We need a partition between a wet cable room and the dry electronics above it, in the round base of an outdoor camera mount. The fitter should see the cable clamps through it.

Heights are from the ledge it stands on, radii from the base's axis, x forward. The ledge is six rib ends, from radius 83.6 outward. One, at 60 deg, has a key 5.7 mm wide and 1.8 mm high, from radius 87.6 outward. The base's own wall stands round the ledge at 89.5 mm radius, up to 2.5 mm. The housing that comes down over it has a smooth wall of 89.9 mm radius from 4 mm up, and stops at 10.2 mm that keep the partition down. An O-ring of 3.5 mm cord seals against that wall.

Three cable grommets for 16 mm holes in a 2 mm wall sit at x = -34, y = -22, 0 and 22. A push-in vent for a 12 mm hole sits at x = 45, y = 0. Range -50 to +60 deg C; 3,000 a year.

Transparency and a round shape with several holes point to moulded polycarbonate, fed by a sprue in the middle.

The part is a shallow cap with a 2 mm wall, which the grommets and vent need anyway. Its top lies 10 mm above the ledge, 0.2 mm under the housing's stops, so it can't lift off its seat. The skirt has 87 mm radius. Against the housing's 89.9 mm wall that leaves 2.9 mm for the 3.5 mm cord, a squeeze of about 17%.

A flange at the foot reaches 89.2 mm radius, 0.3 mm short of the base's wall. It rests on the ribs and keeps the O-ring from sliding down. A 6 mm slot in it takes the 5.7 mm key, so the three cable holes always stand over their clamps. The skirt is slightly tapered to leave the mould, and the top's corners are rounded by 1 mm.

CAD program (CadQuery, mm):

```python
"""Clear cover. Closes the wet base unit off from the housing; the large O-ring lies round its skirt.
z counts from the underside of the base, so the ledge lies at z = 46 (BASE_JOINT)."""

import cadquery as cq

BASE_JOINT = 46
SITE_X = -34
SITE_YS = (-22, 0, 22)
CLEAR_TOP, CLEAR_WALL, CLEAR_GROOVE_R = 56, 2, 87
RIB_WAYS, KEY_WIDTH = [60 + 48 * k for k in range(6)], 6  # the clear cover stands on six ribs, keyed to the first
GROMMET_HOLE, VENT_HOLE, VENT_AT = 16, 12, (45, 0)


r, inner, under = CLEAR_GROOVE_R, CLEAR_GROOVE_R - CLEAR_WALL, CLEAR_TOP - CLEAR_WALL
side = (
    cq.Sketch()
    .polygon([
        (0, under),
        (inner - 0.15, under),
        (inner + 0.05, BASE_JOINT),
        (r + 2.2, BASE_JOINT),
        (r + 2.15, BASE_JOINT + CLEAR_WALL),
        (r + 0.05, BASE_JOINT + CLEAR_WALL),
        (r - 0.1, CLEAR_TOP),
        (0, CLEAR_TOP),
        (0, under),
    ])
    .vertices(cq.selectors.BoxSelector((1, under - 0.5, -1), (r + 1, CLEAR_TOP + 0.5, 1)))
    .fillet(1)
)
key = (
    cq.Workplane("XY", origin=(r + 0.3, 0, BASE_JOINT))
    .box(4.7, KEY_WIDTH, CLEAR_WALL, centered=(False, True, False))
    .rotate((0, 0, 0), (0, 0, 1), RIB_WAYS[0])
)

result = (
    cq.Workplane("XZ")
    .placeSketch(side)
    .revolve(360, (0, 0, 0), (0, 1, 0))
    .cut(key)
    .copyWorkplane(cq.Workplane("XY", origin=(0, 0, CLEAR_TOP)))
    .pushPoints([(SITE_X, y) for y in SITE_YS])
    .hole(GROMMET_HOLE)
    .pushPoints([VENT_AT])
    .hole(VENT_HOLE)
)
```
